The tail propeller of our drone needs a pointed nut that clamps it to the motor. The motor turns clockwise, seen from the nut's side, at up to 5,050 rpm with 0.24 N m.

Measure from the face on which the propeller sits. The motor's stud is M5 × 0.8 with a left-hand thread and stands 14 mm high. The propeller's carbon hub is 13 mm across and 6 mm thick, with a bore of 5 mm. The nut bears on the hub's outer face.

Field crews change propellers with a plain 2.5 mm bar. The nut must run true, since it spins with the rotor, and it lives outdoors in dry weather. We need 150 a year.

Friction on the hub has to carry 0.24 N m. At a mean radius of 4.5 mm and a friction of 0.2 that takes about 270 N of clamping, or some 0.4 N m on the nut, which a short bar gives easily.

The nut is turned from 6061-T6 bar in one clamping, so thread, seat and point share an axis, and then anodised. It is 13 mm across, like the hub, with a 3 mm straight band and a curved point 21 mm high that ends in a 2 mm flat.

Above the hub 8 mm of stud remain. The thread is 9.5 mm deep, so the nut clamps before the stud bottoms. It is left-handed: the air's drag on a clockwise propeller then tightens it.

The bar's 2.7 mm cross hole lies 16 mm above the nut's seat, with 0.9 mm of metal above the point that a 118° drill leaves at the end of the bore. A 3 mm spot face at each end gives the drill a flat start on the curve, and both are alike to keep balance. A 2.5 mm hole would have no play for the 2.5 mm bar, and anodising would narrow it a little more, so the bar might not go in. At 2.7 mm the bar has nearly 0.2 mm of play.

The part in CadQuery (millimetres):

```python
"""Tail spinner. z = 0 is its seat on the hub, 6 mm above the face on which the propeller sits; z points to the tip."""

import cadquery as cq

MOTOR_SHAFT = 5
SPINNER_D, SPINNER_L, SPINNER_BAND, SPINNER_ARC, SPINNER_TIP, SPINNER_THREAD, SPINNER_DRILL = 13, 21, 3, 33, 1, 9.5, 12.5
TOMMY_D, TOMMY_Z = 2.7, 16  # cross hole, with play for the 2.5 mm bar that tightens the spinner
TOMMY_SPOT_D, TOMMY_SPOT_X = 3, 2.9  # its spot faces, alike on both sides for balance

spot = cq.Workplane("YZ", origin=(TOMMY_SPOT_X, 0, TOMMY_Z)).circle(TOMMY_SPOT_D / 2).extrude(SPINNER_D)

spinner = (
    cq.Workplane("XZ")
    .moveTo(SPINNER_TIP, SPINNER_L)
    .lineTo(0, SPINNER_L)
    .lineTo(0, 0)
    .lineTo(SPINNER_D / 2, 0)
    .lineTo(SPINNER_D / 2, SPINNER_BAND)
    .radiusArc((SPINNER_TIP, SPINNER_L), -SPINNER_ARC)
    .close()
    .revolve(360, (0, 0), (0, 1))
    .cut(cq.Workplane("XY").circle(MOTOR_SHAFT / 2).extrude(SPINNER_THREAD))  # M5
    .cut(cq.Workplane("XY").circle(4.2 / 2).extrude(SPINNER_DRILL))
    .cut(spot)
    .cut(spot.mirror("YZ"))
    .cut(cq.Workplane("YZ", origin=(0, 0, TOMMY_Z)).circle(TOMMY_D / 2).extrude(SPINNER_D, both=True))
)

result = spinner
```
